Side arm that carries a robot's tilting wrist and its gears in oil. Origin: wrist centre; x left, y back, z up. The tilt axis is x.

- Rear plate at y 161, held by four M5 at x -120, z ±47 and x -71, z ±57, with two 5 mm dowels at x -99, z ±57. Six M6 run through this part into the forearm's face at y 175, at x -57, -85, -113, z ±57; their heads lean 9° outward. A straight driver must reach them from the front.
- Tilt bearing: 100 mm outside, x -81 to -68; its retainer has eight M4 on a 120 circle
- Ring gears: 120 mm across, x -85 to -119
- Two pinions along y, at x -100, z +22 and x -104, z -22. Each has bearings 35 mm outside, from y 67 to 132, on a 1 mm shim, held by an M36 × 1.25 ring 8 mm long. Thrust: 6 kN
- Spur wheels of 30 mm behind the pinions, driven by 24 mm spur pinions at x -76.5, z 13.4 and x -80.5, z -30.6
- Outer cover: 124 mm spigot, eight M4 on a 134 circle, at x -125
- 1,500 needed yearly

Gear positions leave little freedom, so the task is one stiff, oil-tight body round them. I cast it in A356 with both gear rooms cored, then mill and bore it. The spur wheels' room is milled from z -44.5 to 40.5, since the lower pinion reaches down to z -42.6. Its core sits equally low, at z -41.5 to 37.5, and leaves 3 mm and its draft to mill all round. A core 4 mm higher would leave 7 mm at the bottom, and at the top it would hollow the wall up to 0.6 mm past the milled face.

The barrel is 146 mm across and 55 mm between its machined faces. Less its draft and rounded rim, that leaves 10 mm of wall round the 124 mm gear room for the cover's threads. Both pinion seats are bored from the rear in one direction, so they come out parallel. Each is 35 H7 with a floor at y 66 for the shim, and the M36 thread is cut at its mouth.

The barrel rises to z 73, higher than the screw row at 57, so a square-on driver would hit it. Along the 9° lean the screw's line passes at 57 + 175 × tan 9° = 85 mm over the centre. The barrel comes nearest just behind that, where its top is rounded to 72 mm about y 6, z 1: the line clears it by (57 + 169 × tan 9° - 1) × cos 9° - 72 = 10 mm, less half the driver. Milled seats square to that lean take the heads; the holes are drilled in a jig.

CAD program (FreeCAD, mm):

```python
"""Wrist housing. The wrist centre stands at y -835 here, so each y is the brief's less 835; x and z are the same."""

import math
import FreeCAD as App
import Part
from FreeCAD import Vector

FIT = "H7"
WAYS = {"+X": Vector(1, 0, 0), "-X": Vector(-1, 0, 0), "+Y": Vector(0, 1, 0), "-Y": Vector(0, -1, 0), "+Z": Vector(0, 0, 1), "-Z": Vector(0, 0, -1)}
SPLAY = 9
LEANS = {"-Y up": -SPLAY, "-Y down": SPLAY, "+Y up": SPLAY, "+Y down": -SPLAY, "+Z back": -SPLAY, "-Z back": SPLAY}
WAYS.update({name: App.Rotation(Vector(1, 0, 0), angle).multVec(WAYS[name[:2]]) for name, angle in LEANS.items()})


def face(way, at=(0, 0, 0), turn=0):
    """The plane at a point that looks one way; turn is counted about the positive axis."""
    across = Vector(0, 1, 0) if way[1] == "X" else Vector(1, 0, 0)
    x_dir = App.Rotation(WAYS["+" + way[1]], turn).multVec(across)
    z_dir = WAYS[way]
    return App.Placement(Vector(*at), App.Rotation(x_dir, z_dir.cross(x_dir), z_dir, "ZXY"))


def polar(way, at, radius, angle):
    return tuple(round(v, 4) for v in face(way, at, angle).multVec(Vector(radius, 0, 0)))


def circle(way, at, pcd, count, start=0):
    return [polar(way, at, pcd / 2, start + 360 * k / count) for k in range(count)]


def moved(points, y):
    """The same points on another face."""
    return [(p[0], y, p[2]) for p in points]


def ahead(points, way, by):
    """The same points, so far along a way."""
    return [tuple(round(v, 4) for v in Vector(*p) + WAYS[way] * by) for p in points]


def oblong(u0, u1, v0, v1, radius=0):
    return [(u0, v0, radius), (u1, v0, radius), (u1, v1, radius), (u0, v1, radius)]


def tan(degrees):
    return math.tan(math.radians(degrees))


FINE_PITCH = {14: 1.5, 36: 1.25}
PITCH = {3: 0.5, 4: 0.7, 5: 0.8, 6: 1, 8: 1.25, 10: 1.5, 12: 1.75, **FINE_PITCH}
CLEAR = {3: 3.4, 4: 4.5, 5: 5.5, 6: 6.6, 8: 9, 10: 11, 12: 13.5}
BALL_BEARINGS = {"6801": (12, 21, 5), "6816": (80, 100, 10), "7202": (15, 35, 11)}  # the last bears the wrist hypoids' thrust
DRAFT = 1.5
LEAD_IN = 0.5
NIP = 0.25  # a retainer stands so far off its housing, and so bears on the bearing's ring even where that is narrowest
DRILL_POINT = 140
CORD, SLIM_CORDS = 2, {96: 1.5}  # O-rings lie in a step at the mouth of a pilot bore; the slim ones by bore
CORD_STEP = (2.8, 0.8)  # its extra diameter and its depth, in cords


def cord(bore):
    return SLIM_CORDS.get(bore, CORD)


def sealed(d, depth, gap=0):
    """The steps of a pilot bore with an O-ring at its mouth; gap: how far the piece that squeezes it stands off."""
    return [(d + CORD_STEP[0] * cord(d), CORD_STEP[1] * cord(d) - gap), (d, depth, FIT)]


WRIST_Y = -835
STOCK = 3
FORE_INNER = -32
FORE_END = -660
HYPOID_X = -100
J6_HYPOID_X = -104
HYPOID_OFFSET = 22
WRIST_PLATE_Y = -674
POCKET_Y = -695
PINION_SEAT_Y = -769


def j5_pinion(y):
    return (HYPOID_X, y, HYPOID_OFFSET)


def j6_pinion(y):
    return (J6_HYPOID_X, y, -HYPOID_OFFSET)


def j5_axis(x):
    return (x, WRIST_Y, 0)


WRIST_SIDE, WRIST_HALF, WRIST_ROW, WRIST_GRIP = -128, 67, 57, 26
WRIST_SCREW_X = (-113, -85, -57)
WRIST_TAPS = [(way, [(x, FORE_END, z) for x in WRIST_SCREW_X]) for way, z in (("-Y up", WRIST_ROW), ("-Y down", -WRIST_ROW))]
WRIST_DOWELS = [(-99, FORE_END, z) for z in (-WRIST_ROW, WRIST_ROW)]
WRIST_PLATE_HOLES = [(x, FORE_END - 6, side * z) for x, z in ((-120, 47), (-71, WRIST_ROW)) for side in (-1, 1)]
KEEPER_THREAD, KEEPER_HIGH, PINION_BEARING = 36, 8, BALL_BEARINGS["7202"]
J5_BARREL = 73
J5_COVER_X = -125
J5_FACE = -70
SIDE_ARM_HALF = [(-690, 46, 0), (-756, 46, 40), (WRIST_Y + 22, J5_BARREL, 72), (WRIST_Y - J5_BARREL, J5_BARREL, J5_BARREL)]
SIDE_ARM = [*SIDE_ARM_HALF, *((y, -z, r) for y, z, r in reversed(SIDE_ARM_HALF))]
SIDE_ARM_PLAN = [(WRIST_SIDE + 0.5, -680), (WRIST_SIDE + 0.5, -920), (J5_FACE + STOCK, -920), (J5_FACE + STOCK, -744, 40), (-41, -680)]
J5_COVER_PCD = 134
J5_RETAINER_PCD = 120
SPUR_ROOM = oblong(J6_HYPOID_X - 18.5, -62.5, -40.5, 44.5, 13)


def outline(corners, plane, level=0):
    """A wire round corners (u, v) or (u, v, radius), at a level over a plane."""
    points, arcs = [plane.multVec(Vector(c[0], c[1], level)) for c in corners], []
    for k, corner in enumerate(corners):
        here, radius = points[k], corner[2] if len(corner) > 2 else 0
        if not radius:
            arcs.append((here,))
            continue
        back, on = (points[k - 1] - here).normalize(), (points[(k + 1) % len(points)] - here).normalize()
        half = back.getAngle(on) / 2
        reach, middle = radius / math.tan(half), radius / math.sin(half) - radius
        arcs.append((here + back * reach, here + (back + on).normalize() * middle, here + on * reach))
    # two quarters that meet make one round end
    for k in range(len(arcs) - 1, 0, -1):
        first, second = arcs[k - 1], arcs[k]
        if len(first) == len(second) == 3 and (second[0] - first[2]).Length < 1e-5:
            arcs[k - 1:k + 1] = [(first[0], first[2], second[2])]
    edges = []
    for arc, following in zip(arcs, arcs[1:] + arcs[:1]):
        if len(arc) > 1:
            edges.append(Part.Arc(*arc).toShape())
        if (following[0] - arc[-1]).Length > 1e-5:
            edges.append(Part.LineSegment(arc[-1], following[0]).toShape())
    return Part.Wire(edges)


def inset(corners, by):
    """The corners of the outline that lies so far inside."""
    points = [Vector(c[0], c[1], 0) for c in corners]
    sense = math.copysign(1, sum(points[k - 1].cross(p).z for k, p in enumerate(points)))
    result = []
    for k, corner in enumerate(corners):
        come, go = (points[k] - points[k - 1]).normalize(), (points[(k + 1) % len(points)] - points[k]).normalize()
        at = points[k] + Vector(0, 0, sense).cross(come + go) * (by / (1 + come.dot(go)))
        radius = corner[2] if len(corner) > 2 else 0
        result.append((at.x, at.y, radius and radius - by * math.copysign(1, sense * come.cross(go).z)))
    return result


def prism(plane, corners, low, high):
    return Part.Face(outline(corners, plane, low)).extrude(plane.Rotation.multVec(Vector(0, 0, high - low)))


def drafted(plane, corners, low, high, parting=0, edges=(0, 0), draft=DRAFT):
    """A body that has these corners on the parting and leans in toward low and high, where its edges are rounded."""
    body = Part.makeLoft([outline(inset(corners, abs(h - parting) * tan(draft)), plane, h) for h in sorted({low, parting, high})], True, True)
    for level, radius in zip((low, high), edges):
        if radius:
            body = body.makeFillet(radius, [e for e in body.Edges if abs(plane.inverse().multVec(e.CenterOfMass).z - level) < 1e-4])
    return body


def revolved(profile, way="+Z", at=(0, 0, 0)):
    """Corners (r, z) or (r, z, radius), turned about an axis."""
    return Part.Face(outline(profile, face(way, at) * face("-Y"))).revolve(Vector(*at), WAYS[way], 360)


def along_y(corners, y0, y1):
    """Corners (x, z), drawn out along y."""
    return prism(face("-Y"), corners, -max(y0, y1), -min(y0, y1))


def rim(part, way, least=0.5):
    """The edges round all faces that look one way or straight back."""
    edges = []
    for f in part.Faces:
        u0, u1, v0, v1 = f.ParameterRange
        if abs(f.normalAt((u0 + u1) / 2, (v0 + v1) / 2).dot(WAYS[way])) > least:
            edges += f.Edges
    return [e for e in edges if sum(e.isSame(other) for other in edges) == 1]


FACE_MILL = 50


# Each machined feature gives the solids that it takes away.
def facing(way, at, size, stock=4):
    if isinstance(size, tuple):
        u, v = (side / 2 for side in size)
        return [prism(face(way, at), oblong(-u, u, -v, v, FACE_MILL / 2), 0, stock + 1)]
    return [Part.makeCylinder(size / 2, stock + 1, Vector(*at), WAYS[way])]


def pocket(way, at, corners, depth):
    return [prism(face(way, at), corners, -depth, 0)]


def bore(way, at, steps):
    profile, top = [], 0
    for d, depth, *fit in steps:
        profile += [(d / 2 + LEAD_IN, -top), (d / 2, -top - LEAD_IN)] if fit else [(d / 2, -top)]
        profile.append((d / 2, -depth))
        top = depth
    return [revolved([(0, 0), *profile, (0, -top)], way, at)]


def drilled(way, points, d, depth, drill_size=None, drill_depth=None):
    """drill_depth: how deep the drill's full diameter goes."""
    r, deep = (drill_size or d) / 2, drill_depth or depth
    profile = [(0, 0), (d / 2, 0), (d / 2, -depth), (r, -depth), (r, -deep), (0, -deep - r / tan(DRILL_POINT / 2))]
    profile = list(dict.fromkeys(profile))
    return [revolved(profile, way, p) for p in points]


def reamed(way, points, d, depth):
    return drilled(way, points, d, depth, d - 0.2, depth + 1)


def tapped(way, points, d, depth):
    return drilled(way, points, d, depth, round(d - PITCH[d] + 0.01, 1), depth + 2 * PITCH[d])


WRIST_HOUSING_CUTS = [
    # plate face
    facing("+Y", (-75, WRIST_PLATE_Y, 0), (140, 170), 6),
    # spur gear room
    pocket("+Y", (0, WRIST_PLATE_Y, 0), SPUR_ROOM, WRIST_PLATE_Y - POCKET_Y),
    # J5 pinion seat
    bore("+Y", j5_pinion(POCKET_Y), [(PINION_BEARING[1], POCKET_Y - PINION_SEAT_Y, FIT), (29, 92)]),
    # J6 pinion seat
    bore("+Y", j6_pinion(POCKET_Y), [(PINION_BEARING[1], POCKET_Y - PINION_SEAT_Y, FIT), (29, 92)]),
    # keeper threads
    tapped("+Y", [j5_pinion(POCKET_Y), j6_pinion(POCKET_Y)], KEEPER_THREAD, KEEPER_HIGH + 2),
    # outer plate screws
    tapped("+Y", moved(WRIST_PLATE_HOLES[:2], y=WRIST_PLATE_Y), 5, 14),
    # inner plate screws
    tapped("+Y", moved(WRIST_PLATE_HOLES[2:], y=WRIST_PLATE_Y), 5, 17),
    # dowels
    reamed("+Y", moved(WRIST_DOWELS, y=WRIST_PLATE_Y), 5, 9),
    # cover face
    facing("-X", j5_axis(J5_COVER_X), 148),
    # gear room
    bore("-X", j5_axis(J5_COVER_X), [(124, 41, FIT)]),
    # cover screws
    tapped("-X", circle("+X", j5_axis(J5_COVER_X), J5_COVER_PCD, 8), 4, 9),
    # retainer face
    facing("+X", j5_axis(J5_FACE), 148),
    # J5 bearing seat
    bore("+X", j5_axis(J5_FACE), [*sealed(100, 11, NIP), (94, 15)]),
    # retainer screws
    tapped("+X", circle("+X", j5_axis(J5_FACE), J5_RETAINER_PCD, 8, 22.5), 4, 10),
]
# screw seats
WRIST_SEATS = [pocket(way, ahead(ahead(points, lean, WRIST_GRIP + 7), way, 8)[1], oblong(-56, 56, -7, 7, 6.5), 15)
               for (lean, points), way in zip(WRIST_TAPS, ("+Z back", "-Z back"))]
# wrist screws
WRIST_JIG_CUTS = [drilled(way, ahead(points, lean, 13), CLEAR[6], WRIST_GRIP - 13)
                  for (lean, points), way in zip(WRIST_TAPS, ("+Y down", "+Y up"))]


def wrist_housing_skin():
    part = drafted(face("+X"), SIDE_ARM, WRIST_SIDE - 5, FORE_INNER, HYPOID_X)
    part = part.common(prism(face("+Z"), SIDE_ARM_PLAN, -100, 100))
    part = part.makeFillet(4, [e for e in rim(part, "+X") if e.CenterOfMass.y < -695])
    for half, front in ((WRIST_HALF, -689), (53, -706)):
        flange = along_y([(HYPOID_X, half + 0.5), (WRIST_SIDE, half, 14), (WRIST_SIDE, -half, 14), (HYPOID_X, -half - 0.5), (-42, 1 - half, 14), (-42, half - 1, 14)], -710, -660)
        flange = flange.common(drafted(face("+X"), oblong(front, WRIST_PLATE_Y + 4, -80, 80), WRIST_SIDE - 5, FORE_INNER + 5, HYPOID_X))
        part = part.fuse(flange).removeSplitter()
    return part


def wrist_housing_rooms():
    return [revolved([(0, WRIST_SIDE - 5), (59, WRIST_SIDE - 5), (58, -87), (44, -87), (44, J5_FACE + 8), (0, J5_FACE + 8)], "+X", j5_axis(0)),
            drafted(face("+Y"), inset(SPUR_ROOM, STOCK), POCKET_Y + STOCK, FORE_END, FORE_END, (4, 0))]  # looks the same way as its milled pocket, so v runs down in both


blank = wrist_housing_skin()
cuts = WRIST_HOUSING_CUTS + WRIST_SEATS + WRIST_JIG_CUTS
rooms = wrist_housing_rooms()

part = blank
for room in rooms:
    part = part.cut(room)
for cut in cuts:
    for cutter in cut:
        part = part.cut(cutter)

result = part
Part.show(result)
```
